Please design the closing disc of a DN100 butterfly valve. It turns 90° about a vertical stem and must shut tight against 16 bar of water at 105 °C.

All positions are from the centre of the pipe:
- The rubber seat has a bore of 51.3 mm radius and, round the stem, flats 49.2 mm above and below. It seals when squeezed by 0.5 to 1.2 mm.
- The stem is put in from above. It is 17.95 mm round down to about −1, then 13.95 mm square and 17.6 mm over the corners from −5 to −46, then 13.9 mm round.
- The valve is 52 mm long between flanges. Opened, the disc swings into pipe of 50 mm bore radius.

If something jams the disc, the stem puts 283 Nm into it. It stands in water all its life and may not rust. Yearly need: 3,000.

A spherical rim squeezes the seat equally all round. At 52.3 mm radius it presses in 1.0 mm, and the hub's end flats at 50.4 mm press in 1.2 mm round the stem. Open, the disc leaves the valve with a half-height of √(52.3² − 26²) = 45.4 mm, clear of the pipe's 50 mm radius.

The plate is 8 mm thick at the hub and 4.5 mm at the rim, because bending grows toward the hub. A strip there sees 1.6 × 39.3² / 2 × 6 / 8² = 116 MPa. At 4.5 mm throughout it would see 366 MPa, and 316 yields at 205 when cold and at about 175 at 105 °C.

The 26 mm hub has an 18 mm reamed bore down to −5 and a broached 14.04 mm square below. The square drives without pins, so the disc has no cross holes to leak. Jammed, it bears about 175 MPa by estimate, which is at yield in the hot water and still to be tested.

Investment casting in 316 gives this shape with little machining: the sphere and flats are ground, the hole reamed and broached.

The part in build123d (millimetres):

```python
"""Disc, drawn shut. The origin is the centre of the pipe, which runs along Z; Y is up."""

import math
from build123d import *

CUT = Mode.SUBTRACT
MINUS_Y = (0, -1, 0)
DISC_R, DISC_FLAT, HUB_D = 52.3, 50.4, 26
STEM_D = 18
SQUARE = 14
DISC_SQUARE = (-49, -5)


def outline(corners, plane=Plane.XY):
    """A face from corners (u, v), or (u, v, radius) where they are rounded."""
    anticlockwise = sum(a[0] * b[1] - a[1] * b[0] for a, b in zip(corners, corners[1:] + corners[:1])) > 0
    with BuildSketch(plane) as face:
        Polygon(*[c[:2] for c in corners][::1 if anticlockwise else -1], align=None)
        for u, v, radius in (c for c in corners if len(c) == 3):
            fillet(face.vertices().sort_by_distance((u, v, 0))[0], radius)
    return face.sketch


def turned(profile, at=Location(), mode=Mode.ADD):
    """Revolves corners (radius, height) about the Z of a place."""
    add(at * revolve(outline(profile, Plane.XZ), Axis.Z, mode=Mode.PRIVATE), mode=mode)


def block(xs, ys, zs, mode=Mode.ADD):
    with Locations(tuple(sum(span) / 2 for span in (xs, ys, zs))):
        Box(*[abs(b - a) for a, b in (xs, ys, zs)], mode=mode)


def rod(d, z0, z1, at=Location(), mode=Mode.ADD):
    turned([(0, z0), (d / 2, z0), (d / 2, z1), (0, z1)], at, mode)


def both_sides(half):
    return half + [(r, -z, *more) for r, z, *more in reversed(half)]


def polar(radius, angle):
    return radius * math.cos(math.radians(angle)), radius * math.sin(math.radians(angle))


def square_eye(half, cut):
    """A broached square whose corners are cut off."""
    return [polar(math.hypot(half, cut), 90 * k + s * math.degrees(math.atan2(cut, half))) for k in range(4) for s in (-1, 1)]


def hole(at, along, d, depth, **more):
    return dict(at=at, along=along, d=d, depth=depth, **more)


def drilled(holes):
    """Cuts holes with their drill points, and threads at the major diameter."""
    for h in holes:
        r, depth, mouth = h.get("ream", h["d"]) / 2, h["depth"], Plane(h["at"], z_dir=h["along"]).location
        turned([(0, 0), (r, 0), (r, depth), (0, depth + (0 if h.get("flat") else 0.6 * r))], mouth, CUT)
        if "tap" in h:
            rod(h["tap"], 0, h["tap_depth"], mouth, CUT)


UPRIGHT = Plane.ZX.location
DISC_HOLES = [hole((0, DISC_FLAT, 0), MINUS_Y, STEM_D - 0.25, DISC_FLAT - DISC_SQUARE[1], ream=STEM_D), hole((0, DISC_FLAT, 0), MINUS_Y, SQUARE + 0.25, 2 * DISC_FLAT + 2)]
DISC_EYE = square_eye(SQUARE / 2 + 0.02, 5.55)
stock = 0

with BuildPart() as disc:
    turned(both_sides([(0, 4), (HUB_D / 2, 4), (DISC_R + 1, 2.2)]))
    turned(both_sides([(0, DISC_FLAT + stock), (14.2, DISC_FLAT + stock), (14.2, DISC_FLAT - 2), (HUB_D / 2, DISC_FLAT - 7, 6)]), UPRIGHT)
    with BuildSketch(Plane.XZ) as blend:
        Circle(HUB_D / 2 - 0.1)
        Rectangle(2 * HUB_D, 4)
        fillet(blend.vertices().filter_by(lambda corner: abs(corner.X) < HUB_D / 2), 5)
    extrude(amount=DISC_FLAT - 1, both=True)
    Sphere(DISC_R + stock, rotation=(90, 0, 0), mode=Mode.INTERSECT)
    block((-30, 30), (DISC_FLAT + stock, 60), (-30, 30), CUT)
    block((-30, 30), (-DISC_FLAT - stock, -60), (-30, 30), CUT)
    if not stock:
        drilled(DISC_HOLES)
        extrude(outline(DISC_EYE, Plane.XZ), DISC_R, mode=CUT)

result = disc.part
```
